When the figure opens its mouth, visitors see the bare inner wall of the cheek behind the corner of the lips. Cover it so that it looks like flesh.

Datum is the corner of the mouth; x runs back, y up. The wall is flat moulded foam. The lip's edge rises from (0, 0) by way of (-2, 16) to (-19, 34). The roof of the mouth begins 46 mm above the corner, and the wall's lower edge falls from y = -23 at the corner to -37 at x = 48. Up and back, the wall ends at a slant from (36, 74) to (96, 0). Beyond x = 70 nothing shows. The lower jaw swings past, and its flank comes within 3.4 mm of the wall. There is no load but an occasional finger. The same piece must suit both cheeks: 120 a year.

There are 3.4 mm between wall and jaw, so I use a little over half of that: pink foam sheet 2 mm thick. The other 1.4 mm stay free, and if the jaw does brush the lining, both sides are soft. The colour goes right through, so a scuff doesn't show as it would on paint.

The outline is a patch with seven corners, about 89 mm long and 83 high. It follows the edge of the lip, widens toward the back and stops short of roof and lower edge. All corners are rounded to 4 mm, because sharp ones would lift first.

A simple four-cornered patch, 66 mm long and 70 high, would be too small. It would leave bare up to 17 mm of wall behind the upper lip, nearly 20 mm below the corner and up to 18 mm at the back, and its top rear corner would overhang the wall by 1 mm. Mine keeps 1 to 4 mm inside the edges of the wall, so that it covers what shows and doesn't peep out past the lip. Its lower rear corner runs on to x = 74, which puts the rounding out of sight.

It is cut flat from sheet and glued on. With no front or back, the piece can be turned over for the other cheek.

CAD program (OpenSCAD, mm):

```openscad
// Cheek lining.

$fn = 96;

// Just inside the edges of the wall, anticlockwise from below the corner of the mouth
outline = [[1, -20], [74, -41], [70, 28], [58, 43], [0, 42], [-19, 37], [1, 16]];
thickness = 2;
corner_r = 4;

// Rounds the outer and the inner corners alike
module rounded(r) {
    offset(r = -r)
        offset(r = 2 * r)
            offset(delta = -r)
                children();
}

linear_extrude(height = thickness)
    rounded(corner_r)
        polygon(outline);
```
